Each lower collecting arm is a hook built from two equal side plates; design that plate. The arm swings 93° round a stem of 180 to 300 mm and draws it against the bed.

Datum is the arm's pivot, arm open, x to the rear, hook towards -y:

- hub tube, 60 mm outside, on the pivot
- cylinder pin, 25 mm, at (40, -39), with its eye between the two plates
- fixed stop post, 30 mm in diameter, at (62, 0); it must end the closing swing
- bed face at x = -41

The cylinder gives 12.6 kN, or 16.3 kN when a stem kicks. That makes up to 0.7 kN·m on the arm in normal work. Strips 47 mm wide will be bent to close the edges of the hook. We need 400 plates a year, for work in dirt and frost.

Hook, lever and stop all lie in one plane, so one laser-cut profile in 8 mm S355 can hold them. The same plate, turned over, serves the opposite arm.

The hook's inner edge is an arc of 112 mm radius and its back one of 122 mm, from offset centres. The plate therefore narrows from 26 mm at the belly to about 12 mm near the tip, as the bending falls. The belly lies well back, so the stem stays clear of it until the tip has passed round. Plain arcs also let the edge strips be rolled.

Round the 60.4 mm hub hole there is a 39 mm radius. A heel beside it has a hollow of 15.1 mm radius that lands on the stop post after 93°. A second hollow, of 20 mm radius, clears the post by 5 mm when the arm is open.

At the cylinder pin each plate bears 8.2 kN / (25 × 8 mm) = 41 MPa. These holes are reamed after welding.

CAD program (CadQuery, mm):

```python
"""Sickle leaf. Its belly clears the stem until the hook has passed round it, so that the pair draw it onto the bed."""

import math
import cadquery as cq

WELD_GAP = 0.4  # on the diameter of a tube in a cut hole
PLAY = 0.1  # between the stop post and the heel's hollow, on the radius
LEAF_T = 8
LOWER_HUB_D = 60
LOWER_LUG = (40, -39)
SICKLE_HEEL, SICKLE_SHUT, STOP_REACH, STOP_POST_D = (-29, 50), 93, 62, 30  # the heel meets the stop post when the arm is shut
BAND_LEAD = 14
# centre, r, start, end of a band on the edge of the sickle leaves
SICKLE_BACK, SICKLE_FACE = ((-40, -128), 122, -95, 12), ((-56, -126), 112, 24, -88)
SMALL_PIN = 25


def polar(r, angle, about=(0, 0)):
    return about[0] + r * math.cos(math.radians(angle)), about[1] + r * math.sin(math.radians(angle))


def tangent(a, b):
    """Ends of the straight from circle a to circle b, each (x, y, r); a positive r lies on its left."""
    dx, dy = b[0] - a[0], b[1] - a[1]
    out = math.degrees(math.atan2(dy, dx) - math.asin((b[2] - a[2]) / math.hypot(dx, dy))) - 90
    return polar(a[2], out, a[:2]), polar(b[2], out, b[:2])


def wrap(circles):
    """The outline of a string laid anticlockwise round circles: r < 0 is a hollow, no r a sharp corner."""
    circles = [(*c, 0)[:3] for c in circles]
    runs = [tangent(a, b) for a, b in zip(circles, circles[1:] + circles[:1])]
    outline = cq.Workplane("XY").moveTo(*runs[0][0])
    for (_, b), (c, _) in zip(runs, runs[1:] + runs[:1]):
        outline = outline.lineTo(*b)
        if math.dist(b, c) > 1e-6:
            outline = outline.tangentArcPoint(c, relative=False)
    return outline.close()


def arc_path(centre, r, start, end):
    """The path along an arc with its two straight ends."""
    turn = math.copysign(90, end - start)
    first = polar(BAND_LEAD, start - turn, polar(r, start, centre))
    last = polar(BAND_LEAD, end + turn, polar(r, end, centre))
    return [first, (*centre, math.copysign(r, turn)), last]


result = (
    wrap([(0, 0, 39), (*polar(STOP_REACH, SICKLE_SHUT), -STOP_POST_D / 2 - PLAY), (*SICKLE_HEEL, 12), (0, 0, 39), (-16, -104, -64),
          *arc_path(*SICKLE_FACE), *arc_path(*SICKLE_BACK), (*LOWER_LUG, 24), (STOP_REACH, 0, -20)])
    .extrude(LEAF_T)
    .faces(">Z").workplane(origin=(0, 0, 0))
    .hole(LOWER_HUB_D + WELD_GAP)
    .pushPoints([LOWER_LUG])
    .hole(SMALL_PIN)
)
```
